- Drives a toothed belt from a motor's plain 42 mm shaft.
- Datum: the belt's middle, z = 0, with z pointing toward the motor.
- Belt: S8M to ISO 13050, 40 mm wide, 36 teeth. A guide ring stands on each side: 82 mm bore, 98 outside, 3 thick.
- Clamping bush on the shaft: a 1:10 cone, from z = 3.5 to 39.5, 52.2 mm at its large end. Its 72 mm flange follows from z = 39.5.
- Bush screws: eight M6 on a 62 mm circle, with their tips at z = 26.5.
- Shaft tip: z = -16.5. An M24 stud in the pulley presses on it, to set the pulley's place and to push it off the cone. A nut, 41 mm across flats, locks the stud against the outer end.
- A spanner must hold the pulley meanwhile.
- Torque: 48 N m, 119 at peak. 4,000 a year.

At peak the belt pulls 119 / 0.0458 = 2.6 kN on the teeth. C45 carries that unhardened. The body is turned from bar and the teeth are hobbed.

The tips measure 90.3 mm, and the toothed part is 41 mm wide, so the belt has 1 mm of play between its rings. Each ring sits on an 82.09 mm seat, where a bead 0.7 mm high is rolled up behind it.

The cone's mouth is 52 mm. The bush's flange therefore stops 2 mm short of the pulley, and its screws always draw the cone tight. Their threads are 14.5 mm deep, of which 11 are used.

Beyond the cone the bore clears the shaft by 0.1 mm a side. It ends in a web with 22 mm of M24 thread, 1 mm from the shaft's tip. The 44 mm boss has two flats, 36 mm apart and 14 long, for the spanner.

CAD program (build123d, mm):

```python
"""Pulley. z = 0 is its outer end, and z points toward the motor; the belt's middle, the brief's datum, is at z = 40.5."""

import math
from build123d import *

LEAD = 0.6  # lead-in chamfer of seats and spigots
HEAVY_PRESS = 0.09  # added to the diameter of a seat that a narrow ring is pressed onto
PITCH = {2.5: 0.45, 3: 0.5, 4: 0.7, 5: 0.8, 6: 1, 8: 1.25, 24: 3}
TAP_DRILL = {2.5: 2.05, 3: 2.5, 4: 3.3, 5: 4.2, 6: 5, 8: 6.8, 24: 21}
DRILL_POINT = 140
SHAFT_D = 42
TEETH, TEETH_L = 36, 41
PULLEY_OD, PITCH_D = 90.3, TEETH * 8 / math.pi
TOOTH_DEPTH, TOOTH_GAP, TOOTH_FLANK_R, TOOTH_TIP_R, TOOTH_ROOT_R = 2.83, 5.2, 5.3, 0.75, 0.4  # S8M belt, ISO 13050
CHEEK_OD = 98
CHEEK_SEAT = 82
CHEEK_T = 3
BEAD_W, BEAD_H = 1, 0.7  # the seat is rolled up behind each flange
PULLEY_BOSS_D, PULLEY_BOSS_L = 44, 17
BOSS_AF, BOSS_FLAT_L = 36, 14  # for the spanner that holds the rotor
TEETH_FROM = PULLEY_BOSS_L + CHEEK_T
TEETH_TO = TEETH_FROM + TEETH_L
STEP_TO, HUB_D, PULLEY_L = 69, 78, 78
TAPER_D, TAPER_L, TAPER = 52, 40, 0.1  # mouth of the bore, 1 : 10
PULLEY_WEB = 23  # tapped M24
BUSH_PCD = 62
BUSH_SCREWS = 8
BUSH_TAP = 14.5
STUD_D = 24


def lean(depth, angle):
    """How far a drafted face moves over that depth."""
    return depth * math.tan(math.radians(angle))


def polar(radius, angle):
    return radius * math.cos(math.radians(angle)), radius * math.sin(math.radians(angle))


def circle_of(pcd, count, start=0):
    return [polar(pcd / 2, start + 360 * k / count) for k in range(count)]


def at_height(points, z):
    return [(x, y, z) for x, y in points]


def outline(corners, plane=Plane.XY):
    """A closed outline; a third number rounds that corner."""
    with BuildSketch(plane) as sketch:
        Polygon(*[corner[:2] for corner in corners], align=None)
        for x, y, radius in (corner for corner in corners if len(corner) > 2):
            fillet(sketch.vertices().sort_by_distance((x, y, 0))[0], radius)
    return sketch.sketch


def section(corners):
    """Half the section of a round piece, as (radius, z) corners."""
    return outline(corners, Plane.XZ)


def drilled_depth(d, depth):
    """Full-diameter depth of the tap drill under a thread of that depth."""
    return round(depth + 1.6 * PITCH[d], 1)


def point_length(d):
    return lean(d / 2, 90 - DRILL_POINT / 2)


def blind_hole(d, depth):
    with BuildPart() as hole:
        revolve(section([(0, 0), (0, -depth - point_length(d)), (d / 2, -depth), (d / 2, 0)]), Axis.Z)
    return hole.part


def tapped_hole(d, depth):
    with BuildPart() as hole:
        add(blind_hole(TAP_DRILL[d], drilled_depth(d, depth)))
        Cylinder(d / 2, depth, align=DOWN)
    return hole.part


UP = (Align.CENTER, Align.CENTER, Align.MIN)
DOWN = (Align.CENTER, Align.CENTER, Align.MAX)
BUSH_HOLES = circle_of(BUSH_PCD, BUSH_SCREWS)


def pulley_outside(rolled=False):
    """Once the flanges are on, a roller sinks a groove behind each, and raises a bead against it."""
    boss, seat, tip, hub = PULLEY_BOSS_D / 2, (CHEEK_SEAT + HEAVY_PRESS) / 2, PULLEY_OD / 2, HUB_D / 2
    bead = [(seat, 0), (seat + BEAD_H, 0), (seat + BEAD_H, BEAD_W), (seat - BEAD_H, BEAD_W), (seat - BEAD_H, 2 * BEAD_W)]
    face = PULLEY_BOSS_L - 2 * BEAD_W
    outer = [(r, PULLEY_BOSS_L - z) for r, z in reversed(bead)] if rolled else [(seat - 0.3, face), (seat, face + 0.3)]
    inner = [(r, TEETH_TO + CHEEK_T + z) for r, z in [*bead, (seat, 2 * BEAD_W)]] if rolled else []
    return [(boss - 1, 0), (boss, 1), (boss, face), *outer, (seat, TEETH_FROM), (tip, TEETH_FROM), (tip, TEETH_TO), (seat, TEETH_TO), *inner,
            (seat, STEP_TO - LEAD), (seat - LEAD, STEP_TO), (hub, STEP_TO), (hub, PULLEY_L - LEAD), (hub - LEAD, PULLEY_L)]


def pulley_inside():
    """From the mouth of the taper to the floor of the bore."""
    mouth, small, bore = TAPER_D / 2, (TAPER_D - TAPER * TAPER_L) / 2, SHAFT_D / 2 + 0.1
    return [(mouth + LEAD, PULLEY_L), (mouth - TAPER * LEAD / 2, PULLEY_L - LEAD), (small, PULLEY_L - TAPER_L), (bore + LEAD, PULLEY_L - TAPER_L), (bore, PULLEY_L - TAPER_L - LEAD), (bore, PULLEY_WEB)]


def pulley_teeth():
    root = PULLEY_OD / 2 - TOOTH_DEPTH
    with BuildSketch() as groove:
        for side, mode in ((1, Mode.ADD), (-1, Mode.INTERSECT)):
            with Locations((PITCH_D / 2, side * (TOOTH_FLANK_R - TOOTH_GAP / 2))):
                Circle(TOOTH_FLANK_R, mode=mode)
        Circle(root, mode=Mode.SUBTRACT)
        fillet(groove.vertices().group_by(Axis.X)[0], TOOTH_ROOT_R)
    with BuildSketch() as teeth:
        Circle(PULLEY_OD / 2)
        with PolarLocations(0, TEETH):
            add(groove.sketch, mode=Mode.SUBTRACT)
        fillet([v for v in teeth.vertices() if abs(math.hypot(v.X, v.Y) - PULLEY_OD / 2) < 0.001], TOOTH_TIP_R)
    return teeth.sketch


rolled = True

with BuildPart() as pulley:
    revolve(section([(STUD_D / 2, 1), (STUD_D / 2 + 1, 0), *pulley_outside(rolled), *pulley_inside(), (STUD_D / 2, PULLEY_WEB)]), Axis.Z)
    with BuildSketch(Plane.XY.offset(TEETH_FROM)):
        Circle(CHEEK_OD / 2)
        add(pulley_teeth(), mode=Mode.SUBTRACT)
    extrude(amount=TEETH_L, mode=Mode.SUBTRACT)
    with GridLocations(1, BOSS_AF + PULLEY_BOSS_D, 1, 2):
        Box(PULLEY_BOSS_D, PULLEY_BOSS_D, BOSS_FLAT_L, align=UP, mode=Mode.SUBTRACT)
    with Locations(*at_height(BUSH_HOLES, PULLEY_L)):
        add(tapped_hole(6, BUSH_TAP), mode=Mode.SUBTRACT)

result = pulley.part
```
